Inside a hoverboard's wheel motor, a carrier joins the wound steel stack to the fixed axle and takes its torque of up to 15 N m. With z along the axle from the tyre's middle, outboard positive, the stack has a 60 mm bore and lies from -9.5 to 15.5. The axle's knurled steel seat is 17.05 mm in diameter and begins at a 20 mm collar at z = -2; it ends at 17.6. On the inboard side the winding's connections begin at radius 34 mm. The motor runs warm, and 200,000 carriers are needed each year.

The piece bridges from a 17 mm axle to a 60 mm bore, mostly across empty space. Die-cast A380 gives that shape directly, and only the stack's seat, its shoulder and the bore are turned, in one chucking so that they run true.

The stack presses on with 0.07 mm of interference, against a lip of 31.5 mm radius that stays clear of the connections. Heat tightens this fit, because aluminium grows more than steel. The bore is 17 mm, so the axle presses in with 0.05 mm. A rise of 80 K takes about 0.014 mm of that, and the axle's knurl helps to hold the torque, 15 / 0.0085 = 1.8 kN at the bore.

The hub is 16 mm long and starts on the axle's collar. A 3 mm web with six 9 mm holes joins it to the rim.

The part in build123d (millimetres):

```python
"""Stator spider."""

import math
from build123d import *

DRAFT = 1.5
STATOR_BORE = 60
STACK = 25
STATOR_Z = 3
COLLAR_END = -2
SPIDER_BORE = 17
SPIDER_LENGTH = 16
SPIDER_WEB_Z, SPIDER_SHOULDER = (3.5, 6.5), (31.5, 3.5)
STACK_PRESS = 0.07


def polar(radius, degrees, centre=(0, 0)):
    return centre[0] + radius * math.cos(math.radians(degrees)), centre[1] + radius * math.sin(math.radians(degrees))


def pins(places, d, tip, root, draft=DRAFT):
    """Round bosses or cored holes along z, d across at the tip and thicker toward the root."""
    length = abs(root - tip)
    planes = [Plane((p[0], p[1], tip), x_dir=(0.8, 0.6, 0), z_dir=(0, 0, root - tip)) for p in places]
    if not draft:
        return [Solid.make_cylinder(d / 2, length, plane) for plane in planes]
    return [Solid.make_cone(d / 2, d / 2 + length * math.tan(math.radians(draft)), length, plane) for plane in planes]


SPIDER_HOLES = [polar(20, a) for a in range(30, 360, 60)]


def spider_profile():
    """The stator's carrier: its bore, inboard side, seat for the stack, and outboard side."""
    bore, rim, low, high = SPIDER_BORE / 2, (STATOR_BORE + STACK_PRESS) / 2, STATOR_Z - STACK / 2, STATOR_Z + STACK / 2
    top, (web_low, web_high), (lip_r, lip) = COLLAR_END + SPIDER_LENGTH, SPIDER_WEB_Z, SPIDER_SHOULDER
    hole = [(bore, top), (bore, COLLAR_END + 0.5), (bore + 0.5, COLLAR_END)]
    inboard = [(12.5, COLLAR_END), (12.8, web_low - 0.6), (13.6, web_low), (25.6, web_low), (26.3, web_low - 0.7), (27.2, low - lip), (lip_r - 0.1, low - lip), (lip_r, low)]
    seat = [(rim, low), (rim, high - 1), (rim - 0.5, high)]
    outboard = [(27.2, high), (26.7, web_high + 0.8), (26, web_high), (13.6, web_high), (12.8, web_high + 0.8), (12.5, top)]
    return hole, inboard, seat, outboard


def spider_windows():
    return pins(SPIDER_HOLES, 9, SPIDER_WEB_Z[0], SPIDER_WEB_Z[1] + 1, 3)


with BuildPart() as spider:
    with BuildSketch(Plane.XZ):
        Polygon(*[p for stretch in spider_profile() for p in stretch], align=None)
    revolve(axis=Axis.Z)
    add(spider_windows(), mode=Mode.SUBTRACT)

result = spider.part
```
